This shaft joins a toy's winding knob to its mainspring and ratchet. Positions run along it in mm from the toy's mid-plane, positive to the left.

| Neighbour | From | To | Bore |
|---|---|---|---|
| Knob, fixed | −24.7 | −18.7 | 1.34 |
| Case wall, bearing | −6.8 | −5.9 | 1.5 |
| Spring hub, fixed | −5.8 | −2.8 | 1.58 |
| Middle plate, bearing | −2.7 | −1.8 | 2.2 |
| Gear, runs free | −1.7 | 2.5 | 2.2 |
| Ratchet pawl, fixed | 2.55 | 3.6 | 1.38 |
| Case wall, bearing | 3.7 | 4.6 | 1.5 |

The spring hub comes on from the knob's end, the pawl from the other. Both must stop at their places without a gauge. The hub is acetal, and a recess 1.2 wide crosses one side of its face at −2.8. Torque is 9.5 N mm, and the knob may be pulled straight out with 70 N. Dry indoor use; 100,000 a year.

The bores rise to the middle and fall again, so I step the shaft the same way: 1.4, 1.6, 2.1 and 1.4 mm. The two ends of the 2.1 mm journal are the stops for hub and pawl. The 1.6 mm seat lets the hub's 1.58 mm bore pass over the knob's length without scraping, and a 0.25 mm cone leads it on.

Starting from wire of the journal's size, both ends are extruded and a second blow squares the stops. That wastes no bar, as turning would. I use 23MnB4 bolt steel, which forms cold and then hardens, with a nickel coat. Only the three fixed seats are knurled; the journal stays smooth for the gear.

Torsion is 16 × 9.5/(π × 1.4³) = 18 MPa, which is little. In a 70 N pull the journal's end bears on 1.13 mm² of hub: 62 MPa, just under acetal's yield. Both tips are chamfered 0.15 mm.

CAD program (build123d, mm):

```python
"""Winding shaft."""

from build123d import *

PLAY = 0.1
SHAFT_D, SHAFT_POINT = 1.4, 0.15
KNOB_X = -18.7
KNOB_BORE_L = 6
CASE_WALL = 0.9
SPRING_FLOOR = -5.9
PARTITION_FROM = -2.7
GEAR_FLOOR = 3.7
ARBOR_SEAT_D, SHAFT_JOURNAL_D, SHAFT_CONE_L = 1.6, 2.1, 0.25  # steps of the winding shaft
RATCHET_Z = 2.5
SHAFT_END = GEAR_FLOOR + CASE_WALL
SHAFT_START = KNOB_X - KNOB_BORE_L
ARBOR_FROM, ARBOR_TO = SPRING_FLOOR + PLAY, PARTITION_FROM - PLAY
PAWL_Z = RATCHET_Z + PLAY / 2


def shaft_outline():
    """Radius and z along the winding shaft. The arbor's bore clears the knob's knurl, and arbor and pawl stop on the ends of the smooth journal."""
    wire, seat, journal = SHAFT_D / 2, ARBOR_SEAT_D / 2, SHAFT_JOURNAL_D / 2
    return [
        (0, SHAFT_START), (wire - SHAFT_POINT, SHAFT_START), (wire, SHAFT_START + SHAFT_POINT), (wire, ARBOR_FROM), (seat, ARBOR_FROM + SHAFT_CONE_L), (seat, ARBOR_TO),
        (journal, ARBOR_TO), (journal, PAWL_Z), (wire, PAWL_Z), (wire, SHAFT_END - SHAFT_POINT), (wire - SHAFT_POINT, SHAFT_END), (0, SHAFT_END),
    ]


with BuildPart() as part:
    with BuildSketch(Plane.XZ):
        Polygon(*shaft_outline(), align=None)
    revolve()

result = part.part
```
